Design the top half of a camera quadcopter's hollow airframe, 50,000 a year, for dry use and wall bumps at 1 m/s; sizes run from the craft's centre on the level joint. The lower half is an 80 mm disc with four diagonal arms, 15.6 mm wide at 99 mm and ending in 12.3 mm radii about 124.5 mm; it has a 0.8 mm high lip set in 0.57 mm, and 1.4 mm screws in conical seats at ±32 mm across the disc and, on each arm, at 63 mm and at 107 mm, 5.1 mm either side. Each arm holds a 20 mm long motor, its top 13.8 mm above the joint, in a 10.7 mm sleeve at 112.95 mm, and a 9.2 mm tower at 124.5 mm with three screw posts round it (8.3 mm radius; 0, ±121 degrees; tops at 2 mm), which also take a guard; blades pass at 21 mm, an aerial rises to 17 mm at the middle, and the door's 7 mm wide latch hooks up 0.55 mm, 33 mm forward. In each arm an LED strip lies loose with its holes round its lens's staked heads, which are 0.8 mm high, centred at 87.5 mm with its top 4.2 mm below the joint, and this half has to keep it there.

The shell has to be light, cover the wiring and hold the drives down. I mould it in ABS with 0.9 mm walls, parted at the joint, so that its tool needs no slides.

- **Joint:** a step clears the lower half's lip. Fourteen screw bosses end in short cones that centre the halves, and they run up into the wall, so they leave no undercut.
- **Drives:** a half-round cowl covers each motor and opens toward the tower. Its top is at 17.4 mm, 3.6 mm under the blades. A pip stops 0.15 mm above the motor and keeps it down.
- **LED strips:** two pins in each arm reach below the joint and stop 0.15 mm above the strip, so it can't lift off the 0.8 mm heads.
- **Guard seat:** each arm's end is flat at 4.8 mm. Posts under it reach down to the drive's posts at 2 mm, so the guard's screws clamp straight through.
- **Latch:** a rib with a gusset gives the door's hook its catch, with ramps in front to lead it under.

The dome rises to 21.5 mm over the aerial. Dimples on its top and on the four cowls keep the gates' scars below the surface.

The part in FreeCAD (millimetres):

```python
"""Upper shell."""

import math

import FreeCAD as App
import Part
from FreeCAD import Vector

ARM = 124.5  # centre to rotor axis
ARM_ANGLES = (315, 225, 135, 45)  # front left, front right, rear right, rear left
WALL = 0.9
DRAFT, FINE_DRAFT = 1.0, 0.6  # on walls; on ribs and in bores
LIP_H = 0.8
LIP_STEP = 0.42
BODY_R, DOME_R, DOME_BASE, DOME_TOP = 40, 27.5, 10, 21.5
DOME_MID, SKIRT_MID, SKIRT_END = (16.3, 17.9), (33.6, 7.8), (38.3, 5.3)
SHOULDER, RIM_TOP = (39.25, 4.3), (39.7, 3)
TIP_R = 12.3
ARM_ROWS = [  # along, half width, then height and fullness above the seam, depth and fullness below it
    (20, 15.6, 11.9, 2.1, 14.5, 2.4),
    (38, 12.7, 11.2, 2.1, 13.6, 2.4),
    (50, 11.1, 10.6, 2.1, 13.2, 2.5),
    (61, 9.9, 10.0, 2.1, 12.6, 2.5),
    (66, 9.4, 9.7, 2.1, 11.0, 2.5),
    (72, 8.9, 9.3, 2.2, 7.2, 2.7),
    (80, 8.4, 8.7, 2.2, 6.3, 3.0),
    (90, 8.0, 8.0, 2.3, 6.2, 3.0),
    (99, 7.8, 7.3, 2.4, 6.2, 3.0),
    (106, 8.3, 5.9, 2.8, 6.4, 3.0),
    (112, 10.0, 4.8, 3.6, 6.5, 3.4),
    (118, 11.6, 4.6, 4.2, 6.5, 4.0),
    (ARM, TIP_R, 4.6, 4.4, 6.5, 4.4),
]
UPPER_LEAN, LOWER_LEAN = 3, 6  # the arms' flanks at the seam, degrees
DECK, DECK_R = 4.8, 9.6  # flat seat of the guard
COWL_R, COWL_TOP, COWL_OPEN = 6.5, 17.4, 2.2  # the cowl ends this far past the motor's axis
VENT_W = 1.1
UPPER_VENTS = [((48.2 + 3.7 * k, 6.1 - 0.3 * k), (47.4 + 3.7 * k, 8.6 - 0.35 * k)) for k in range(4)]
PILOT_D = 1.1
CLEAR_D = 1.6
BOSS_D = 3.4
SPIGOT_H = 0.55
SPIGOT_CONE = 35
ARM_SCREWS = [(63, 0), (107, 5.1), (107, -5.1)]
BODY_SCREWS = [(32, 0), (-32, 0)]
NECK_W = 32.6
DIMPLE_D = 2
DIMPLE_DEPTH = 0.15
LATCH_W = 7
LATCH_CATCH = -33
LATCH_WAY = 1.6
CATCH_LEAD, CATCH_RAMP = 1.7, 30  # the catch's lead-in reaches above the barb's arc about the hinge
LENS_AT = 87.5
LENS_SEAT = -6.5
LENS_PEG_X = 13.5
STRIP_T = 0.8
STRIP_Z = LENS_SEAT + WALL + 0.6
MODULE, PINION_TEETH, GEAR_TEETH = 0.3, 11, 66
CENTRES = MODULE * (PINION_TEETH + GEAR_TEETH) / 2
MOTOR_AT = ARM - CENTRES
MOTOR_L = 20
MOTOR_FACE = -6.2
MOTOR_CAP = MOTOR_FACE + MOTOR_L
CARRIER_PARTING = 2
SLEEVE_D = 10.7
TOWER_D = 9.2
POST_R = 8.3
POST_ANGLES = (0, 121, -121)
POSTS = [(POST_R * math.cos(math.radians(a)), POST_R * math.sin(math.radians(a))) for a in POST_ANGLES]


def tan(degrees):
    return math.tan(math.radians(degrees))


def between(rows, at):
    """The row at that place, on curves that pass through the given rows and never overshoot them."""
    k = min(max(sum(r[0] <= at for r in rows) - 1, 0), len(rows) - 2)
    rates = [[(v - u) / (b[0] - a[0]) for u, v in zip(a, b)] for a, b in zip(rows, rows[1:])]
    slopes = [rates[0], *([2 * p * q / (p + q) if p * q > 0 else 0 for p, q in zip(a, b)] for a, b in zip(rates, rates[1:])), rates[-1]]
    h = rows[k + 1][0] - rows[k][0]
    t = (at - rows[k][0]) / h
    return [(1 + 2 * t) * (1 - t) ** 2 * a + t * (1 - t) ** 2 * h * p + t * t * (3 - 2 * t) * b + t * t * (t - 1) * h * q
            for a, b, p, q in zip(rows[k], rows[k + 1], slopes[k], slopes[k + 1])]


def inside(rows, at, column, inset):
    """A size of the rows, less a wall that is measured square to the surface."""
    return min(between(rows, at + inset * math.cos(t))[column] - inset * math.sin(t) for t in steps(0, math.pi, 60))


def steps(start, end, count):
    return [start + (end - start) * k / count for k in range(count + 1)]


def clamped_spline(points, first, last):
    """The smooth cubic through the points, one unit of parameter apart, with these derivatives at its ends."""
    n = len(points) - 1
    slopes = [first, *((b - a) * 0.5 for a, b in zip(points, points[2:])), last]
    for _ in range(40):
        for i in range(1, n):
            slopes[i] = ((points[i + 1] - points[i - 1]) * 3 - slopes[i - 1] - slopes[i + 1]) * 0.25
    poles = [points[0], points[0] + first * (1 / 3)]
    poles += [points[i] * 2 - points[i + 1] + (slopes[i] * 2 + slopes[i + 1]) * (1 / 3) for i in range(1, n)]
    poles += [points[n] - last * (1 / 3), points[n]]
    curve = Part.BSplineCurve()
    curve.buildFromPolesMultsKnots(poles, [4] + [1] * (n - 1) + [4], steps(0.0, float(n), n), False, 3)
    return curve


def arch(x, half, high, full, lean):
    """The section across x of a half shell, closed a little past the seam. full: 2 is an ellipse, 4 nearly square."""
    fine = []
    for t in steps(0, math.pi, 400):
        rise = round(math.sin(t), 9) ** (2 / full)
        fine.append(Vector(x, (half - tan(lean) * abs(high) * rise) * math.copysign(abs(math.cos(t)) ** (2 / full), math.cos(t)),
                           high * rise))
    run = [0]
    for a, b in zip(fine, fine[1:]):
        run.append(run[-1] + (b - a).Length)
    spots = [(sum(r <= s for r in run) - 1, s) for s in steps(0, run[-1], 12)[1:-1]]
    points = [fine[0], *(fine[i] + (fine[i + 1] - fine[i]) * ((s - run[i]) / (run[i + 1] - run[i])) for i, s in spots), fine[-1]]
    ways = [Vector(0, -tan(lean), way * math.copysign(1, high)).normalize() * (run[-1] / 12) for way in (1, -1)]
    closing = Part.BezierCurve()
    closing.setPoles([points[-1], points[-1] + ways[1], points[0] - ways[0], points[0]])
    return Part.Wire([clamped_spline(points, *ways).toShape(), closing.toShape()])


def post(d, z0, z1, at=(0, 0), draft=DRAFT):
    """A round boss or pin of diameter d at z0, which narrows toward z1; a negative draft widens it."""
    base, way = Vector(at[0], at[1], z0), Vector(0, 0, 1 if z1 > z0 else -1)
    if not draft:
        return Part.makeCylinder(d / 2, abs(z1 - z0), base, way)
    return Part.makeCone(d / 2, d / 2 - abs(z1 - z0) * tan(draft), abs(z1 - z0), base, way)


def block(x0, x1, y0, y1, z0, z1):
    """A rib or pocket of these sizes."""
    return Part.makeBox(abs(x1 - x0), abs(y1 - y0), abs(z1 - z0), Vector(min(x0, x1), min(y0, y1), min(z0, z1)))


def plate(points, width, x=0):
    """A rib with this outline in y and z, whose width is centred on x."""
    corners = [Vector(x - width / 2, y, z) for y, z in points]
    return Part.Face(Part.makePolygon(corners + corners[:1])).extrude(Vector(width, 0, 0))


def rod(d, start, end):
    way = Vector(*end) - Vector(*start)
    return Part.makeCylinder(d / 2, way.Length, Vector(*start), way)


def on_arms(*solids):
    return [solid.rotated(Vector(0, 0, 0), Vector(0, 0, 1), angle) for angle in ARM_ANGLES for solid in solids]


def arm_body(side, inset):
    """One arm of the upper (1) or lower (-1) shell, with its round tip."""
    column, lean = (2, UPPER_LEAN) if side > 0 else (4, LOWER_LEAN)
    rings = [arch(u, inside(ARM_ROWS, u, 1, inset), side * inside(ARM_ROWS, u, column, inset), between(ARM_ROWS, u)[column + 1], lean)
             for u in steps(ARM_ROWS[0][0], ARM, 34)]
    length = Part.makeLoft(rings, True, False, False, 8).common(block(0, ARM + 20, -30, 30, 0, side * 30))
    end = Part.Face(rings[-1]).common(block(ARM - 1, ARM + 1, -30, -3, 0, side * 30)).Faces[0]
    middle = post(8, 0, side * (ARM_ROWS[-1][column] - inset + 0.1), (ARM, 0), 0)  # the shaft's opening takes it away
    return length.fuse([end.revolve(Vector(ARM, 0, 0), Vector(0, 0, 1), 180), middle])


def seam_outline(inset):
    """The airframe's plan at the seam, drawn in by inset and as high as the joint."""
    flank = [Vector(u, inside(ARM_ROWS, u, 1, inset), 0) for u in steps(ARM_ROWS[0][0], ARM, 34)]
    back = [Vector(p.x, -p.y, 0) for p in reversed(flank)]
    sides = []
    for points in (flank, back):
        curve = Part.BSplineCurve()
        curve.interpolate(points)
        sides.append(curve.toShape())
    tip = Part.Arc(flank[-1], Vector(ARM + flank[-1].y, 0, 0), back[0]).toShape()
    root = Part.LineSegment(back[-1], flank[0]).toShape()
    arm = Part.Face(Part.Wire([sides[0], tip, sides[1], root])).extrude(Vector(0, 0, LIP_H + 0.1))
    middle = on_arms(post(2 * (BODY_R - inset), 0, LIP_H + 0.1, draft=0))[0]
    return middle.fuse(on_arms(arm)).removeSplitter()


def lip(outer, inner):
    """The band of the shells' stepped joint, which stops at the battery's mouth."""
    half = (NECK_W + 0.6) / 2
    return seam_outline(outer).cut(seam_outline(inner)).cut(block(-half, half, -BODY_R - 7, -BODY_R + 7, -1, 2))


def vent_slots(rows):
    slots = []
    for (u0, v0), (u1, v1) in rows:
        for side in (1, -1):
            a, b = Vector(u0, side * v0, 0), Vector(u1, side * v1, 0)
            along = (b - a) * (VENT_W / 2 / (b - a).Length)
            across = Vector(-along.y, along.x, 0)
            outline = [Part.LineSegment(a + across, b + across), Part.Arc(b + across, b + along, b - across),
                       Part.LineSegment(b - across, a - across), Part.Arc(a - across, a - along, a + across)]
            slots.append(Part.Face(Part.Wire([edge.toShape() for edge in outline])))
    return slots


def hub_body(edges, inset):
    """The round middle of a shell: its half profile, closed across the seam, drawn in by inset and revolved."""
    mirrored = [[(-x, z) for x, z in reversed(edge)] for edge in reversed(edges)]
    outline = []
    for edge in [*edges, (edges[-1][-1], mirrored[0][0]), *mirrored]:
        points = [Vector(x, 0, z) for x, z in edge]
        outline.append((Part.Arc(*points) if len(points) == 3 else Part.LineSegment(*points)).toShape())
    profile = Part.Face(Part.Wire(outline))
    if inset:
        profile = profile.makeOffset2D(-inset, join=2)
    half = profile.common(block(0, 60, -1, 1, -30, 30)).Faces[0]
    return on_arms(half.revolve(Vector(0, 0, 0), Vector(0, 0, 1), 360))[0]  # starts under an arm


def dome(inset):
    """The upper shell's round middle, which runs on below the seam."""
    below = (2 * BODY_R - RIM_TOP[0], -RIM_TOP[1])
    profile = [((0, DOME_TOP), DOME_MID, (DOME_R, DOME_BASE)), ((DOME_R, DOME_BASE), SKIRT_MID, SKIRT_END), (SKIRT_END, SHOULDER, RIM_TOP),
               (RIM_TOP, below)]
    return hub_body(profile, inset)


def upper_body(inset):
    """The upper shell's skin (inset 0), or the room inside it."""
    cowl = post(2 * (COWL_R - inset), 2, COWL_TOP - inset, (MOTOR_AT, 0), 1.2)
    if inset < WALL:
        cowl = cowl.makeFillet(0.9 - inset, [max(cowl.Edges, key=lambda e: e.CenterOfMass.z)])
    mouth = MOTOR_AT + COWL_OPEN
    cowl = cowl.cut(block(mouth, mouth + 20, -15, 15, -20, 40).rotated(Vector(mouth, 0, DECK), Vector(0, 1, 0), -3))
    parts = [cowl]
    if not inset:
        parts.append(post(2 * DECK_R, DECK, 3.4, (ARM, 0), -DRAFT).common(block(ARM - 7.4, ARM + 12, -12, 12, 0, 6)))
        parts.append(rod(3.2, (MOTOR_AT - COWL_R + 0.9, 0, 5.5), (98, 0, 5.5)))  # ridge over the motor leads
    arm = arm_body(1, inset).fuse(parts)
    body = dome(inset).common(block(-60, 60, -60, 60, 0, 30))
    return body.fuse(on_arms(arm)).removeSplitter()


def upper_boss(at, top):
    """A screw boss of the upper shell, whose conical end centres it in the lower one."""
    return post(BOSS_D, 0, top, at, -FINE_DRAFT).fuse(post(BOSS_D, 0, -SPIGOT_H, at, SPIGOT_CONE))


arm_posts = [upper_boss(at, 12) for at in ARM_SCREWS]
for x, y in POSTS:
    arm_posts.append(post(BOSS_D, CARRIER_PARTING, 6, (ARM + x, y), 0))
for side in (1, -1):  # keep the LED strip on the lens's staked heads
    arm_posts.append(post(1.6, STRIP_Z + STRIP_T + 0.15, 12, (LENS_AT + side * (LENS_PEG_X - 2.6), 0), -FINE_DRAFT))
arm_room = arm_body(1, WALL / 2).fuse(block(55, ARM + 12, -8, 8, -8, 0))
arm_posts = Part.makeCompound(arm_posts).common(arm_room).Solids
arm_posts.append(post(1.6, MOTOR_CAP + 0.15, COWL_TOP - WALL / 2, (MOTOR_AT + 0.3, 0), -DRAFT))  # keeps the motor down in its sleeve

body_posts = Part.makeCompound([upper_boss(at, DOME_BASE) for at in BODY_SCREWS]).common(dome(WALL / 2)).Solids

arm_holes = [slot.extrude(Vector(0, 0, DOME_BASE + 2)) for slot in vent_slots(UPPER_VENTS)]
# keyhole for the carrier
keyhole = post(SLEEVE_D + 0.3, 1, 1 + DECK, (MOTOR_AT, 0), 0).fuse([
    post(TOWER_D + 0.4, 1 + DECK, 1, (ARM, 0), 0),
    block(ARM - CENTRES, ARM, -3, 3, 1, 1 + DECK),
])
arm_holes.append(keyhole.removeSplitter())
arm_holes.append(post(DIMPLE_D, COWL_TOP - DIMPLE_DEPTH, COWL_TOP + 1, (MOTOR_AT - 2.8, 0), 0))
for x, y in POSTS:
    arm_holes.append(post(CLEAR_D, 1, DECK + 1, (ARM + x, y), 0))
for at, depth in zip(ARM_SCREWS, (5, 3.95, 3.95)):
    arm_holes.append(post(PILOT_D, -SPIGOT_H, depth, at, 0))

shell = upper_body(0).cut(upper_body(WALL))
shell = shell.cut(lip(LIP_STEP, WALL + 0.6))
shell = shell.fuse(on_arms(*arm_posts) + body_posts).removeSplitter()
shell = shell.cut(on_arms(*arm_holes) + [post(PILOT_D, -SPIGOT_H, 5, at, 0) for at in BODY_SCREWS])


# The latch's way under the rim, and the rib that it catches, with two lead-in ramps in front and a gusset behind
def on_ramp(z):
    return (LATCH_CATCH - 0.1 - z / tan(CATCH_RAMP), z)


shell = shell.cut(block(-LATCH_W / 2 - 0.4, LATCH_W / 2 + 0.4, -BODY_R - 1, -BODY_R + 2, 0, LATCH_WAY))
ribs = [plate([on_ramp(0), (LATCH_CATCH, 7.6), (LATCH_CATCH - 1.2, 7.1), on_ramp(0.55)], LATCH_W)]
for x in (LATCH_W / 3, -LATCH_W / 3):
    ribs.append(plate([on_ramp(0.3), (LATCH_CATCH - 0.6, 7.3), (on_ramp(CATCH_LEAD)[0] - 0.1, 6.1), on_ramp(CATCH_LEAD)], WALL, x))
ribs.append(plate([(LATCH_CATCH - 0.5, 1.3), (LATCH_CATCH + 4, 9), (LATCH_CATCH - 0.5, 7.3)], WALL))
pad = post(4.6, DOME_TOP - 0.6, DOME_TOP - 1.2, draft=40)  # pad under the gate
shell = shell.fuse(ribs + [pad])
shell = shell.cut(post(DIMPLE_D, DOME_TOP - DIMPLE_DEPTH, DOME_TOP + 1, draft=0))  # dimple for the gate's scar

result = shell.removeSplitter()
Part.show(result)
```
